This part carries a riveting head's rail and ball screw across a steel beam. Datum: x along the travel, centreline height, beam face.
- The beam's face reaches from 30 above to 10 below the centreline. M5 threads 15 above, x -380 to 320 every 100; 4 mm dowels 15 above, x -330 and 270.
- Rail 15 wide and 780 long, middle at x -30 on the centreline, M3 screws every 40, foot 5 from the beam.
- End blocks 51.9 wide enter 14 mm at x -438 and 385, with M4 threads in their sides, 7 in from the channel's ends and 13 and 24 out from the beam.
- M8 x 1 sensors 21 below, x -300, -250 and 330.
- The slider overhangs the sides from 41.5 out.
- The head weighs 6 kg. A jammed rivet pushes up 500 N, 130 mm out from the rail.
- 20 a year.

I mill the channel from 6061 bar: first the back with its dowel holes, then the rail's groove. Rail and beam then relate through one piece. It is 823 mm long and 60 wide, with 4 mm walls 40 high that pass 1.5 mm under the slider.

The floor is 7.5 mm thick, and the groove cuts 2.5 into it. At 15.5 mm it is half a millimetre wider than the rail, which rests on the lower side, where the head's weight keeps it. Because the body hangs 20 mm below the beam, the sensors screw in from behind through free floor. Countersunk M5 screws stay clear of the moving parts.

A jam is the weak case. It rolls the rail with 500 x 130 = 65 N m. Over half the rail's width, with only two M3 screws near the blocks, that is about 4.3 kN each. The 4.5 mm of engaged thread can hold it, but only screws of class 12.9 will: their proof load is 4.9 kN, and that of class 10.9 only 4.2.

The model, in OpenSCAD:

```openscad
// Traverse body: x along the travel, y down from the centreline, z out from the beam's face.

$fn = 96;
eps = 0.01;

// MGN15C
GUIDE_15_RAIL = 15;
GUIDE_15_PITCH = 40;
RAIL_LEDGE = 2.5;
MODULE = 60;
MODULE_SEAT = 5;
MODULE_WALL = 4;
MODULE_WALL_H = 40;
RAIL_GROOVE = 15.5;
MODULE_FLOOR = MODULE_SEAT + RAIL_LEDGE;
BODY_X = [-438, 385];
PLUG_L = 14;
PLUG_SCREWS = [13, 24];
BODY_SCREWS = [-380:100:320];
BODY_DOWELS = [-330, 270];
BODY_SCREW_Y = -15;
TRAVERSE_RAIL_X = -30;
TRAVERSE_RAIL_L = 780;
TRAVERSE_SENSORS = [-300, -250, 330];
TRAVERSE_SENSOR_Y = 21;
CLEAR = [[4, 4.5], [5, 5.5]];
SLIP = [[4, 4.02]];  // reamed for dowels that the piece comes off
BOTH = [-1, 1];

function about(size, middle = 0) = [middle - size / 2, middle + size / 2];

function rail_holes(pitch, length) =
    let (count = floor((length - 10) / pitch) + 1)
    [for (k = [0:count - 1]) (k - (count - 1) / 2) * pitch];

PLUG_X = [BODY_X[0] + PLUG_L / 2, BODY_X[1] - PLUG_L / 2];
TRAVERSE_RAIL_SCREWS = [for (x = rail_holes(GUIDE_15_PITCH, TRAVERSE_RAIL_L)) TRAVERSE_RAIL_X + x];

module block(xs, ys, zs) {
    translate([xs[0], ys[0], zs[0]])
        cube([xs[1] - xs[0], ys[1] - ys[0], zs[1] - zs[0]]);
}

// A through hole from z = 0 up to depth.
module hole(d, depth) {
    translate([0, 0, -eps])
        cylinder(d = d, h = depth + 2 * eps);
}

// A countersunk through hole, with its mouth at z = 0 and its shank along +z.
module countersunk(m, depth) {
    mouth = 2.24 * m;  // ISO 10642
    clear = lookup(m, CLEAR);
    rotate_extrude()
        polygon([
            [0, -eps],
            [mouth / 2, -eps],
            [mouth / 2, 0],
            [clear / 2, (mouth - clear) / 2],
            [clear / 2, depth + eps],
            [0, depth + eps]
        ]);
}

module dowel_slot(d, depth) {
    hull()
        for (x = about(1.5))
            translate([x, 0, 0])
                hole(d + 0.04, depth);
}

// The first dowel stands in a reamed hole, the second in a slot that points to it.
module dowel_holes(xs, y, d, depth) {
    translate([xs[0], y, 0])
        hole(lookup(d, SLIP), depth);
    translate([xs[1], y, 0])
        dowel_slot(d, depth);
}

module body() {
    open_x = [BODY_X[0] - eps, BODY_X[1] + eps];

    difference() {
        block(BODY_X, about(MODULE), [0, MODULE_WALL_H]);

        block(open_x, about(MODULE - 2 * MODULE_WALL), [MODULE_FLOOR, MODULE_WALL_H + eps]);

        // the rail lies on the groove's lower side
        block(open_x, [GUIDE_15_RAIL / 2 - RAIL_GROOVE, GUIDE_15_RAIL / 2], [MODULE_SEAT, MODULE_FLOOR + eps]);

        dowel_holes(BODY_DOWELS, BODY_SCREW_Y, 4, MODULE_FLOOR);

        for (x = BODY_SCREWS)
            translate([x, BODY_SCREW_Y, MODULE_FLOOR])
                rotate([180, 0, 0])
                    countersunk(5, MODULE_FLOOR);

        for (x = TRAVERSE_RAIL_SCREWS)
            translate([x, 0, 0])
                hole(3, MODULE_SEAT);  // M3

        for (x = TRAVERSE_SENSORS)
            translate([x, TRAVERSE_SENSOR_Y, 0])
                hole(8, MODULE_FLOOR);  // M8 x 1

        for (b = BOTH, x = PLUG_X, z = PLUG_SCREWS)
            translate([x, b * MODULE / 2, z])
                rotate([b * 90, 0, 0])
                    countersunk(4, MODULE_WALL);
    }
}

body();
```
